Rotor vibration must not reach a drone's camera, so the camera's pan motor hangs from a carrier that rests on four soft rubber bobbins. Design that carrier; 200 are needed each year. About its centre, the bobbins stand below on a 50 mm circle at 45 degrees to the axes, with M3 threads, and a circuit board stands above on M3 spacers with studs at the same points. The motor, 34 mm across, bolts up from below with four M2.5 threads on a 20 mm circle, also at 45 degrees. The camera's cable comes up through the motor's hollow shaft and on through the carrier's centre, there in a sleeve 9.8 mm outside; the motor's own lead goes up round the carrier's rim. An M2 post hangs below at radius 19.5, straight ahead, and stops the pan with up to 5.4 N. It goes in from below, past screw bosses that leave a free circle of 61 mm. The hanging load is about 0.35 kg, three times that in a hard landing.

Everything here bolts to one flat face and the load is about 10 N at worst, so a laser-cut disc of 5052-H32 is enough, with no bends and no threads.

- Size: 59 mm across. That leaves 2.8 mm of metal outside the bobbin holes and passes the housing's bosses with 1 mm to spare all round.
- Thickness: 2 mm. The spacers' studs pass through it into the bobbins, so one stud clamps spacer, plate and bobbin together.
- Holes: 3.4 mm for M3, 2.9 for M2.5 and 2.4 for M2, all clearance holes that the laser cuts in the same run as the outline. The centre is 10 mm, for the cable's sleeve.
- Three 13 mm openings lie at the sides and the rear and save about 2 g. The front has none, because the stop post needs the metal there.

The part in CadQuery (millimetres):

```python
"""Isolation plate."""

from math import cos, radians, sin
import cadquery as cq

FRONT = -90
CORNERS = (45, 135, 225, 315)
QUARTERS = (0, 90, 180, 270)
CLEAR = {2: 2.4, 2.5: 2.9, 3: 3.4}
MOUNT_R = 25
ISOLATOR_R = 29.5
ISOLATOR_T = 2
PAN_SCREW_R = 10
PAN_POST_R = 19.5


def polar(r, turn):
    return (r * cos(radians(turn)), r * sin(radians(turn)))


MOUNT_POINTS = [polar(MOUNT_R, turn) for turn in CORNERS]
GIMBAL_BORE = 10
PAN_POINTS = [polar(PAN_SCREW_R, turn) for turn in CORNERS]

result = (
    cq.Workplane("XY")
    .circle(ISOLATOR_R)
    .circle(GIMBAL_BORE / 2)
    .extrude(ISOLATOR_T)
    .faces(">Z")
    .workplane(origin=(0, 0, ISOLATOR_T))
    .pushPoints([polar(19, turn) for turn in QUARTERS[:3]])
    .hole(2 * 6.5)
    .pushPoints([polar(PAN_POST_R, FRONT)])
    .hole(CLEAR[2])
    .pushPoints(MOUNT_POINTS)
    .hole(CLEAR[3])
    .pushPoints(PAN_POINTS)
    .hole(CLEAR[2.5])
)
```
